Each driven wheel of our patrol robot hangs on an axle outside the chassis wall. This part carries the axle's bearings and keeps water out of them.

z runs outward from the wall's outer face, on the axle's axis.
- The gear unit behind the wall has a 50 mm pilot that stands 3.5 mm proud, and four M5 threads on a 70 mm circle.
- The axle carries two 20 x 47 x 14 bearings, at z 11 to 25 and 41 to 55, with a spacer between their inner rings.
- A 26 mm collar on the axle, z 55.5 to 67, is ground for a 26 x 42 x 7 lip seal.
- The wheel's hub starts at z 68. The rim leaves 146 mm of diameter free.
- At the tyre, z 78 and 127 mm below the axis: 164 N up and 100 N sideways. Double both for sills.

Rain, dirt and 400 pieces a year.

Doubled, the tyre's forces put about 1.5 kN on the outer bearing. Spread over 47 x 14 mm that is little, so 6061 bar is strong enough, and anodising protects it. What matters is alignment: the 50 mm pilot bore and the 47 mm bearing seat are bored from the flange side in one chucking.

The outer bearing rests against a 2 mm lip at z 55, and a circlip groove at z 9 to 11 shuts in the pair. Beyond the lip, a 42 mm seat takes the seal from outside.

The barrel is 58 mm across. That leaves 5.5 mm of wall round the bearings and 4.2 mm at the groove, and the M5 heads on the 70 mm circle still clear it by 1.7 mm. The flange is 84 x 8 mm. The barrel ends at z 64, 4 mm short of the hub.

The part in CadQuery (millimetres):

```python
"""Bearing housing. The wall's outer face, the brief's z 0, lies at z = TUB_X here."""

import math
import cadquery as cq


def polar(r, angle):
    return (r * math.cos(math.radians(angle)), r * math.sin(math.radians(angle)))


def circle_of(count, r, first=0):
    return [polar(r, first + 360 * k / count) for k in range(count)]


CLEAR = {2: 2.4, 3: 3.4, 4: 4.5, 5: 5.5, 6: 6.6}
TUB_X = 150
DRIVE_SCREWS = circle_of(4, 35, 45)
HOUSING_OUTSIDE = [(41.5, TUB_X), (42, TUB_X + 0.5), (42, 157.5), (41.5, 158), (29, 158), (29, 213), (28, 214)]
HOUSING_BORE = [(25.5, TUB_X), (25, TUB_X + 0.5), (25, 154.5), (24, 154.5), (23.49, 155.5), (23.49, 205), (18, 205), (18, 207)]  # 47 N7
HOUSING_SEAL = [(21.5, 214), (21, 213), (21, 207), (18, 207)]
HOUSING_GROOVE = (49.5, 159, 161)  # DIN 472 47 x 1.75


def turned(profile):
    """The section (r, z), turned about Z."""
    return cq.Workplane("XZ").polyline(profile).close().revolve(360, (0, 0, 0), (0, 1, 0))


def groove(d, z0, z1, other):
    return cq.Workplane("XY", origin=(0, 0, z0)).circle(d / 2).circle(other / 2).extrude(z1 - z0)


housing = turned(HOUSING_OUTSIDE + HOUSING_SEAL[:-1] + HOUSING_BORE[::-1])
housing = housing.cut(groove(*HOUSING_GROOVE, 40))
housing = housing.cut(
    cq.Workplane("XY", origin=(0, 0, 158)).pushPoints(DRIVE_SCREWS).circle(CLEAR[5] / 2).extrude(-8)
)

result = housing
```
